Along each flank of a transport robot, three grey cover strips must be held in front of the steel frame, with a scanner's viewing slot between them. Datum: the middle of the flank for lengths, the floor for heights, mm.

- The strips are 3 thick, and their outer face lies 16 out from the frame. They cover heights 30 to 48, 68 to 145 and 192 to 237.
- Each strip has four M4 weld studs on its back, at ±95 and ±280, at heights 39, 124 and 215. Each stud has a flange at its root, 5.5 in diameter and 1 high.
- The frame has M5 threads at ±110 and ±270, height 168.
- Heights 145 to 192 stay open to within 5 of the frame, with dark surfaces.
- The gap between the two lower strips must look dark.
- Corner covers begin at ±311, and the deck's underside is at 238.
- The whole flank comes off from outside with few screws, to reach the fuses behind.
- 200 a year.

Fuses lie behind this flank, so the three strips should come away together. One hat-shaped carrier holds them all: 2 mm 5052 sheet, laser-cut, given four bends and painted black.

The middle of the hat lies flat on the frame and forms the viewing slot, 47 mm high. Four M5 screws go through it, so they are reached from outside and hidden in the slot's shadow. From there the sheet steps out to lie directly behind the strips. The lower flange runs on without a break from 145 down to 30, and its black face shows in the groove between band and rim.

The carrier is 620 mm long and leaves 1 mm to each corner cover. Its twelve stud holes are 6 mm for M4 studs, and the screw holes are 6.4 mm for M5. The studs' flanges lie in their holes, so each strip can shift 0.25 mm each way on the carrier, and the carrier 0.7 mm on the frame. The strips are lined up and their nuts tightened on the bench, since the nuts can't be reached once the carrier is on. The seams to the corner covers and the deck are then evened out before the screws are tightened.

CAD program (FreeCAD, mm):

```python
"""Side carrier. x runs along the flank from its middle, y is the height above the floor, and z points outward from the strips' outer face; the frame lies at z = -16."""

import math
import FreeCAD as App
import Part
from FreeCAD import Vector

WIDTH = 910
CLEARANCE = 30
SIDE_RECESS, SIDE_FLOOR, SIDE_MOUTH = 70, 310, 400  # depth, and half lengths at its floor and its mouth
DECK_TOP = 250
DECK_T = 12
DECK_LIP = 3
DECK_Z = DECK_TOP - DECK_T
SLOT_LOW = 145
SLOT_HIGH = 192
COVER_T = 3
CARRIER_T = 2
BEND_R = 2
COVER_GAP = 1
COVER_TOP = DECK_Z - COVER_GAP
STUD_HOLE = 6
COVER_HOLE = 6.4
RIM_STUD_Z = 39
BAND_STUD_Z = 124
PANEL_Z = 215
SIDE_STUD_YS = (-280, -95, 95, 280)
SIDE_SCREWS = [(y, 168) for y in (-270, -110, 110, 270)]
CORE_X = 366


def outline(points, x):
    """A face through points (y, z[, corner radius]) in the plane at x."""
    ends, edges = [], []
    for before, p, after in zip(points[-1:] + points[:-1], points, points[1:] + points[:1]):
        corner = Vector(x, p[0], p[1])
        if len(p) < 3:
            ends.append((corner, None, corner))
            continue
        a = (Vector(x, before[0], before[1]) - corner).normalize()
        b = (Vector(x, after[0], after[1]) - corner).normalize()
        half = a.getAngle(b) / 2
        reach = p[2] / math.tan(half)
        middle = corner + (a + b).normalize() * (p[2] / math.sin(half) - p[2])
        ends.append((corner + a * reach, middle, corner + b * reach))
    for (start, middle, end), following in zip(ends, ends[1:] + ends[:1]):
        if middle is not None:
            edges.append(Part.Arc(start, middle, end).toShape())
        if (following[0] - end).Length > 1e-6:
            edges.append(Part.LineSegment(end, following[0]).toShape())
    return Part.Face(Part.Wire(edges))


SIDE_X = WIDTH / 2 - SIDE_RECESS - DECK_LIP  # the covers' outer face
SIDE_HALF = round(SIDE_FLOOR + DECK_LIP * math.tan(math.atan2(SIDE_RECESS, SIDE_MOUTH - SIDE_FLOOR) / 2) - COVER_GAP)
STUD_ZS = (RIM_STUD_Z, BAND_STUD_Z, PANEL_Z)


def carrier(half, deep, studs, screws):
    """A black hat section: it lines the scanner slot, shows in the groove, and carries the grey strips."""
    out, back, r = -COVER_T, CARRIER_T - deep, BEND_R + CARRIER_T
    near = [
        (COVER_TOP, out),
        (SLOT_HIGH, out, r),
        (SLOT_HIGH, back, BEND_R),
        (SLOT_LOW, back, BEND_R),
        (SLOT_LOW, out, r),
        (CLEARANCE, out),
    ]
    far = [
        (CLEARANCE, out - CARRIER_T),
        (SLOT_LOW - CARRIER_T, out - CARRIER_T, BEND_R),
        (SLOT_LOW - CARRIER_T, -deep, r),
        (SLOT_HIGH + CARRIER_T, -deep, r),
        (SLOT_HIGH + CARRIER_T, out - CARRIER_T, BEND_R),
        (COVER_TOP, out - CARRIER_T),
    ]
    hat = outline(near + far, -half).extrude(Vector(2 * half, 0, 0))
    holes = []
    for d, centres in ((STUD_HOLE, [(x, z) for x in studs for z in STUD_ZS]), (COVER_HOLE, screws)):
        for x, y in centres:
            holes.append(Part.makeCylinder(d / 2, deep + 2, Vector(x, y, -deep - 1)))
    return hat.cut(holes)


result = carrier(SIDE_HALF, SIDE_X - CORE_X, SIDE_STUD_YS, SIDE_SCREWS)
Part.show(result)
```
